- Seals a cast connector base to the flat on a servo motor's housing: IP65, up to 125 °C.
- Datum: the middle of the flat; x across the motor, y along it, in mm. The flat is 50.3 (x) by 29 (y), as a cove along each edge of the housing narrows it.
- Base: 55 (x) by 28.5 (y), corners R3. It stands on four bare stops, 5.5 across and 1.2 high, at x ±18, y ±7.5. These set the gap and carry the earth path, so nothing may get under them.
- Windows in the base, one each side: x 5.5 to 12.5 by y ±7.5, with an arm 7 wide reaching out to x 22. Leads pass here, and on one side an earth screw at x 18.5.
- Two loose lead bushes lie flush in the flat, with collars 19 (y) by 11 (x) at x ±9. The gasket must keep them down.
- 3,000 a year.

Soft silicone seals against a cast face under four small screws, and bears the heat. It is cut from 1.5 mm sheet. The stops hold the gap at 1.2 mm, so it is squeezed by a fifth however hard the screws are tightened.

The outline follows the base. Separate holes for stops and windows would leave strips only 0.85 mm wide beside the windows' arms, which would tear or slip under a stop. So each side has one opening that takes in the window and both stops, with 0.4 mm of play round the stops.

That leaves 3.1 mm of sealing width at the arms' ends, where the flat stops short of the gasket's edge, 3.6 mm between the stops' openings and the long edges, and 11 mm between the two openings. Round the leads, except at the arms, the gasket reaches 2 mm over the bushes' collars and holds them in place.

One stroke of a steel-rule die cuts it all, a cheap tool for this number.

The model, in CadQuery:

```python
"""Base gasket. At its free thickness. It laps over the collars of the lead bushes and keeps them down."""

import cadquery as cq

FRAME = 55
LEAD_HOLE_X = 9
BUSH_BORE = (15, 7)
BASE_LENGTH = 28.5
BASE_CORNER_R = 3
STOP_D = 5.5
STOP_PLAY = 0.4
BASE_GASKET_FREE = 1.5  # squeezed by a fifth to the stops' height
WINDOW_WIDTH, WINDOW_R, WINDOW_ROOT_R = 7, 3, 0.8
BASE_SCREW_X, BASE_SCREW_Y = 18, 7.5  # the middles of the stops, each of which has a screw through it
CONNECTOR_X = 14  # the middle of the connector on each side; half its bore further out, the window's arm ends
ELBOW_BORE_D = 16


def base_window():
    """It lies over a lead bush, and reaches out to the place of the earth screw."""
    inner, outer, end = LEAD_HOLE_X - BUSH_BORE[1] / 2, LEAD_HOLE_X + BUSH_BORE[1] / 2, CONNECTOR_X + ELBOW_BORE_D / 2
    side = [(inner, BUSH_BORE[0] / 2), (outer, BUSH_BORE[0] / 2), (outer, WINDOW_WIDTH / 2), (end, WINDOW_WIDTH / 2)]
    roots = cq.selectors.BoxSelector(
        (outer - 0.1, -WINDOW_WIDTH / 2 - 0.1, 0.1),
        (outer + 0.1, WINDOW_WIDTH / 2 + 0.1, BASE_GASKET_FREE - 0.1),
    )
    return (
        cq.Workplane("XY")
        .polyline([*((x, -y) for x, y in side), *side[::-1]])
        .close()
        .extrude(BASE_GASKET_FREE)
        .edges("|Z and (<X or >X or <Y or >Y)")
        .fillet(WINDOW_R)
        .edges(roots)
        .fillet(WINDOW_ROOT_R)
    )


def gasket_opening():
    """It takes a window and the two stops beside it."""
    width = STOP_D + 2 * STOP_PLAY
    stops = (
        cq.Workplane("XY")
        .center(BASE_SCREW_X, 0)
        .slot2D(2 * BASE_SCREW_Y + width, width, 90)
        .extrude(BASE_GASKET_FREE)
    )
    return base_window().union(stops)


opening = gasket_opening()

result = (
    cq.Workplane("XY")
    .box(FRAME, BASE_LENGTH, BASE_GASKET_FREE, centered=(True, True, False))
    .edges("|Z")
    .fillet(BASE_CORNER_R)
    .cut(opening)
    .cut(opening.mirror("YZ"))
)
```
